The battery of a walking trainer sits low in the nose, and a technician must be able to lower it to the floor and slide it out. Design what holds it.

Datum: floor under the drive axle, x forward, y sideways, z up. Battery: 176 mm along x, 256 along y, 88 high, 5.4 kg, centred at x 424, with its underside at z 63. A foam pad on top presses against a 40 mm square cross tube, centred at x 430 with its underside at z 155. That tube has M6 threads at y ±155.

The rear of your part also supports a plastic panel whose inner face is at x 330. The panel takes two M4 screws at y ±100, z 155. Through a hatch higher up in it a hand reaches the battery's power plug, which stands 12 mm high on top of the battery.

The front castors sweep the space beyond y ±160 below z 80. Stay at least 30 mm off the floor. Take three times the weight for bumps. 150 a year.

Bumps make it 160 N, little for any metal, so price and easy removal decide: one piece of 2 mm DC01 sheet, laser-cut as a cross and folded.

The long way it is a channel, 186 mm outside and 256 mm wide, which leaves 2 mm before the battery and 4 mm behind it. Its walls rise to z 167, high enough for the rear one to carry the panel's two M4 clinch nuts at z 155. From the middle of each side a 36 mm strap runs up beside the battery and turns out into an ear under the cross tube, with a 6.6 mm hole. The straps stand at y ±134, clear of the castors, and leave 4 mm on each side of the battery.

Two M6 screws therefore hold everything, and the tray comes down with the battery in it once the battery is unplugged through the hatch and the panel's two screws are out. The plug comes first, as its leads are too short to follow the battery to the floor. The underside is at z 61. All bends have a 2 mm inner radius, so one tool folds them.

The part in CadQuery (millimetres):

```python
"""Battery tray."""

import cadquery as cq

CLEARANCE = {3: 3.4, 4: 4.5, 5: 5.5, 6: 6.6, 8: 9}  # ISO 273 medium
CLINCH_HOLE = {3: 4.2, 4: 5.4}

WALL = 3  # ABS panels
COWL_X = 327
COWL_SCREW_Y = 100
COWL_SCREW_Z = 155
LEG = 40
LEG_Z = 175
LEG_LOW = LEG_Z - LEG / 2
CROSS_X = 430
TRAY_T, TRAY_R = 2, 2
BATTERY_LOW = 63
BATTERY_TRAY_Y, BATTERY_TRAY_FRONT, BATTERY_TRAY_RIM, BATTERY_EAR, BATTERY_SCREW_Y = 134, 516, 167, 36, 155

BATTERY_TRAY_REAR = COWL_X + WALL
BATTERY_TRAY_HALF = BATTERY_TRAY_Y - 2 * TRAY_T - TRAY_R
BATTERY_EAR_Y = BATTERY_SCREW_Y + 12


def trough(rear, front, low, radius):
    """A block across the robot up to the rim, with its two lower edges rounded."""
    return (
        cq.Workplane("XY", origin=(rear, 0, low))
        .box(front - rear, 2 * BATTERY_TRAY_HALF, BATTERY_TRAY_RIM - low, centered=(False, True, False))
        .edges("|Y and <Z")
        .fillet(radius)
    )


def strap_edge(y, z):
    return cq.selectors.NearestToPointSelector((CROSS_X, y, z))


def make_battery_tray():
    """A channel across the robot, with a strap at each side that is screwed under the cross tube."""
    t, r, low, rear, front = TRAY_T, TRAY_R, BATTERY_LOW - TRAY_T, BATTERY_TRAY_REAR, BATTERY_TRAY_FRONT
    channel = trough(rear, front, low, r + t).cut(trough(rear + t, front - t, low + t, r))
    strap = [
        (0, low),
        (BATTERY_TRAY_Y, low),
        (BATTERY_TRAY_Y, LEG_LOW - t),
        (BATTERY_EAR_Y, LEG_LOW - t),
        (BATTERY_EAR_Y, LEG_LOW),
        (BATTERY_TRAY_Y - t, LEG_LOW),
        (BATTERY_TRAY_Y - t, low + t),
        (0, low + t),
    ]
    straps = (
        cq.Workplane("YZ", origin=(CROSS_X, 0, 0))
        .polyline(strap)
        .close()
        .extrude(BATTERY_EAR / 2, both=True)
        .edges(strap_edge(*strap[1]) + strap_edge(*strap[5]))
        .fillet(r + t)
        .edges(strap_edge(*strap[2]) + strap_edge(*strap[6]))
        .fillet(r)
        .mirror("XZ", union=True)
    )
    seats = (
        cq.Workplane("YZ", origin=(rear, 0, COWL_SCREW_Z))
        .pushPoints([(-COWL_SCREW_Y, 0), (COWL_SCREW_Y, 0)])
        .circle(CLINCH_HOLE[4] / 2)
        .extrude(t)
    )
    screws = (
        cq.Workplane("XY", origin=(CROSS_X, 0, LEG_LOW))
        .pushPoints([(0, -BATTERY_SCREW_Y), (0, BATTERY_SCREW_Y)])
        .circle(CLEARANCE[6] / 2)
        .extrude(-t)
    )
    return straps.union(channel).cut(seats).cut(screws)


result = make_battery_tray()
```
